On a tool chest's latch, a wire bail has two parallel legs of 3.5 mm spring wire, 71 mm apart between centres, whose turned-in ends sit loosely in a lever. Something must tie the legs together so that the ends can't work out, though each leg is pulled with up to 180 N along a line 16 mm outside the wall that holds its end. Measured up from the axis of those ends, the legs are straight from 8 to 101 mm, and the lever, 62 mm wide, fills the space between them up to 41.5 mm, its front sloping from 0.5 mm ahead of their centres there to 2.4 mm ahead 5 mm lower; the place is wet and in full view, and 200,000 are needed a year.

I curl a strip of 1 mm DC01 steel 270 degrees round each leg. An open hook could slip off as the wire flexes; three quarters of a turn can't, and mild steel takes the tight curl.

The strap is 28 mm wide at the legs, where length keeps them parallel, and narrows to 14 mm between them. Centred 50.5 mm above the ends' axis, its narrow part starts at 43.5 mm and so clears the lever, while the wide ends reach down beside it. Large radii join the two widths; they lap the lever's top corners by 1 mm, but the strap's back, 1.75 mm ahead of the legs' centres, passes in front.

A shallow panel, sunk 0.4 mm, stiffens the flat middle. The strap is stamped as a U and plated while still open, then closed round the bail, so the zinc reaches the inside of the curls.

CAD program (CadQuery, mm):

```python
"""Bail strap. Closed round both legs of the bail, which run along z at y = 0. What a smaller curl leaves over stays straight.
z = 0 is the strap's middle, 50.5 mm above the axis of the bail's ends; y points away from the chest."""

from math import cos, radians, sin
import cadquery as cq

WIRE_D = 3.5
BAIL_X = 35.5
STRAP_T = 1
STRAP_W = 14
STRAP_END_W = 28
STRAP_FLARE_X = 32
STRAP_CURL = 270
STRAP_PANEL, STRAP_SINK = (44, 6), 0.4
curl = STRAP_CURL

middle = (WIRE_D + STRAP_T) / 2
inner, outer = WIRE_D / 2, WIRE_D / 2 + STRAP_T
straight = radians(STRAP_CURL - curl) * middle


def on_curl(radius, angle):
    return BAIL_X + radius * cos(radians(angle)), radius * sin(radians(angle))


profile = (
    cq.Workplane("XY")
    .moveTo(0, outer)
    .lineTo(BAIL_X, outer)
    .threePointArc(on_curl(outer, 90 - curl / 2), on_curl(outer, 90 - curl))
)
if curl < STRAP_CURL:
    profile = profile.polarLine(straight, -curl)
profile = profile.polarLine(STRAP_T, 270 - curl)
if curl < STRAP_CURL:
    profile = profile.polarLine(straight, 180 - curl)
profile = (
    profile.threePointArc(on_curl(inner, 90 - curl / 2), (BAIL_X, inner))
    .lineTo(0, inner)
    .close()
)
strap = profile.extrude(STRAP_END_W / 2, both=True).mirror("YZ", union=True)

waist = (
    cq.Workplane("XZ", origin=(0, outer, 0))
    .rarray(1, STRAP_W + STRAP_END_W, 1, 2)
    .rect(2 * STRAP_FLARE_X, STRAP_END_W)
    .extrude(STRAP_T)
    .edges("|Y")
    .fillet((STRAP_END_W - STRAP_W) / 2)
)
strap = strap.cut(waist)

# sunk panel
panel = (
    cq.Workplane("XZ")
    .slot2D(*[size + 2 * STRAP_SINK for size in STRAP_PANEL])
    .extrude(STRAP_SINK, taper=45)
)
strap = strap.union(panel.translate((0, inner, 0))).cut(panel.translate((0, outer, 0)))

result = strap
```
